- Purpose: stiffen the flat roof of a drone's electronics cover, which is nylon only 1 mm thick and gives when a hand presses on it.
- Datum: centre of the four screw posts under the roof.
- Posts at x = ±15, y = ±53, for 2.9 mm tapping screws with 5.5 mm heads.
- The flat area runs from x = -20.5, where a ridge stands, to x = 21, and to y = ±61.
- A hand may press with 10 N anywhere on it.
- Drips fall on it; the roof below is already closed, so it need not seal.
- 25 a year.

The roof needs bending stiffness, not strength. A flat plate of phenolic laminate, 1 mm thick, is roughly four times as stiff as the same thickness of nylon, so the pair resists a hand about five times as well as the bare roof. It stays light and does not mind water.

At 40 × 118 mm it covers nearly all of the flat area and stops just short of the ridge and the edges. Pressure near the rim therefore also lands on the plate.

The four holes are 3.4 mm for 2.9 mm screws. That play takes up the tolerance of the printed posts, and the 5.5 mm heads still cover the holes. The corners are cut off by 4 mm. The whole piece is one routed outline with four holes.

The part in CadQuery (millimetres):

```python
"""Top plate. Stiffens the cover's roof, which is closed under it."""

import cadquery as cq

M3_CLEAR = 3.4
TOP_L = 40
TOP_W = 118
TOP_T = 1
TOP_SCREWS = (30, 106)

result = (
    cq.Workplane("XY")
    .box(TOP_L, TOP_W, TOP_T, centered=(True, True, False))
    .edges("|Z")
    .chamfer(4)
    .faces(">Z")
    .workplane(origin=(0, 0, TOP_T))
    .rarray(*TOP_SCREWS, 2, 2)
    .hole(M3_CLEAR)
)
```
